- Holds the return wheel of a toothed belt beyond the end of a frame, and lets the belt be tensioned.
- Datum: the frame's top plane, below the wheel's axis, in the belt's mid-plane; x runs inward, which is to the left seen from the front, y to the front, z up.
- Frame: ends at x = 25. A 30 mm rail along y, centred on x = 40, has a slot for M5 nuts.
- Wheel: axis at z = 44.3, 42 mm over its flanges, 14 mm wide. Its axle has a 14 mm shoulder facing back at y = -20, then a 6 mm shank with a nut.
- Tensioning: 5 mm along x, for a 5 mm tooth pitch.
- A carriage comes to x = 48, between z = 53 and 63. It meets a 15 mm buffer with an M4 stud, at z = 56, on a 3 mm guard plate. The plate is also held by an M4 screw at z = 32 and has a 4.5 mm hole at z = 44.3, all three at y = -24.
- A cover screws on from below by two M3 at x = ±10, y = -4. It leaves room to x = -25 and z = 72.
- Belt pull: 60 N inward at rest, up to 100 N when the drive stalls.
- 50 a year.

The wheel hangs outside the frame, so the bracket needs a foot on the rail and an upright beside the wheel. A 76 mm length of 60 x 40 x 8 mm angle in 6061 is both, with little left to mill.

The upright stops at x = 30. That leaves 18 mm to the carriage, just enough for guard and buffer, and frees the two foot screws at x = 40. At those holes the belt bends the foot with up to 100 N x 40 mm; on a section 29 x 8 mm that gives about 13 MPa.

The axle sits in a slot 11.2 x 6.2 mm, which gives 5 mm of travel. Moving the wheel 2.5 mm takes up 5 mm of belt, so the slot covers two teeth. An M4 jack screw runs through the upright's edge and pushes the axle outward. Its hole is opened to 4.5 mm for the first 14 mm, leaving about 10 mm of thread. Two more M4 threads in that edge take buffer and guard, and two M3 threads in the foot the cover.

The part in CadQuery (millimetres):

```python
"""Idler bracket. x and z are as in the brief; y runs to the front from the upright's back face, 28 mm behind the belt's mid-plane."""

import cadquery as cq

PITCH = {3: 0.5, 4: 0.7, 5: 0.8, 6: 1.0, 8: 1.25}
TAP_DRILL = {3: 2.5, 4: 3.3, 5: 4.2, 6: 5.0, 8: 6.8}
CLEAR = {3: 3.4, 4: 4.5, 5: 5.5, 6: 6.6}
PROFILE = 30
FRAME_L = 800
FRAME_TOP = 361
HALF = PROFILE / 2
POST_X = FRAME_L / 2 - HALF
LONG_L = FRAME_L - 2 * PROFILE
STATIONS = 8
GRID = 85
RAIL_AXIS = 25
BLOCK_TOP = 20
PAD_T = 8
RAIL_Z = FRAME_TOP + PAD_T
SADDLE_Z = RAIL_Z + RAIL_AXIS + BLOCK_TOP
OVERRUN = 4.5
TRAVEL = (STATIONS - 1) * GRID / 2 + OVERRUN
WINGS = (150, 92)
SADDLE_T = 10
SADDLE_TOP = SADDLE_Z + SADDLE_T
PULLEY_X = 425
PULLEY_D = 37.4
PULLEY_Z = SADDLE_TOP - PULLEY_D / 2
ANGLE_FOOT = 40
ANGLE_T = 8
IDLER_ANGLE = 60
ANGLE_IN = PULLEY_X - LONG_L / 2
ANGLE_OUT = 21
NOTCH_R = 6
AXIS_H = PULLEY_Z - FRAME_TOP
BUFFER, EDGE_HOLES, EDGE_THREAD = (10, 15, 10), (56, 32), 9  # buffer above, guard screw below
GUARD_T = 3
ANGLE_EDGE = PULLEY_X - TRAVEL - WINGS[0] / 2 - BUFFER[1] - GUARD_T
ANGLE_BOLT_X, ANGLE_BOLT_Y, HOOD_BOLT_X, HOOD_BOLT_Y = PULLEY_X - POST_X, (15, 33), (-10, 10), 24
AXLE_SLOT, JACK_RELIEF = (11.2, 6.2), 14

FOOT_TOP = cq.Workplane("XY", origin=(0, 0, ANGLE_T))
EDGE = cq.Workplane("YZ", origin=(ANGLE_EDGE, ANGLE_T / 2, 0))


def tapped(body, places, size, depth):
    """Blind threads, with the core hole three pitches deeper."""
    return (
        body.pushPoints(places)
        .hole(size, depth)
        .pushPoints(places)
        .hole(TAP_DRILL[size], depth + 3 * PITCH[size])
    )


def drive_angle(height, outer):
    """An angle on a side rail: the wheel's axis at x = 0, the middle of the machine toward +x."""
    angle = (
        cq.Workplane("YZ", origin=(-outer, 0, 0))
        .polyline([(0, 0), (ANGLE_FOOT, 0), (ANGLE_FOOT, ANGLE_T), (ANGLE_T, ANGLE_T), (ANGLE_T, height), (0, height)])
        .close()
        .extrude(ANGLE_IN + outer)
    )
    # room for the carriage
    notch = (
        cq.Workplane("XY")
        .box(2 * height, ANGLE_T, 2 * height, centered=False)
        .edges("|Y")
        .fillet(NOTCH_R)
        .translate((ANGLE_EDGE, 0, ANGLE_T))
    )
    angle = (
        angle.cut(notch)
        .copyWorkplane(FOOT_TOP)
        .pushPoints([(ANGLE_BOLT_X, y) for y in ANGLE_BOLT_Y])
        .hole(CLEAR[5])
        .pushPoints([(x, HOOD_BOLT_Y) for x in HOOD_BOLT_X])
        .hole(3)
    )
    return tapped(angle.copyWorkplane(EDGE), [(0, z) for z in EDGE_HOLES], 4, EDGE_THREAD)


jack = (0, AXIS_H)
bracket = (
    drive_angle(IDLER_ANGLE, ANGLE_OUT)
    .copyWorkplane(cq.Workplane("XZ"))
    .pushPoints([(0, AXIS_H)])
    .slot2D(*AXLE_SLOT)
    .cutBlind(-ANGLE_T)
    .copyWorkplane(EDGE)
    .pushPoints([jack])
    .hole(4, ANGLE_EDGE)
    .pushPoints([jack])
    .hole(CLEAR[4], JACK_RELIEF)
)

result = bracket
```
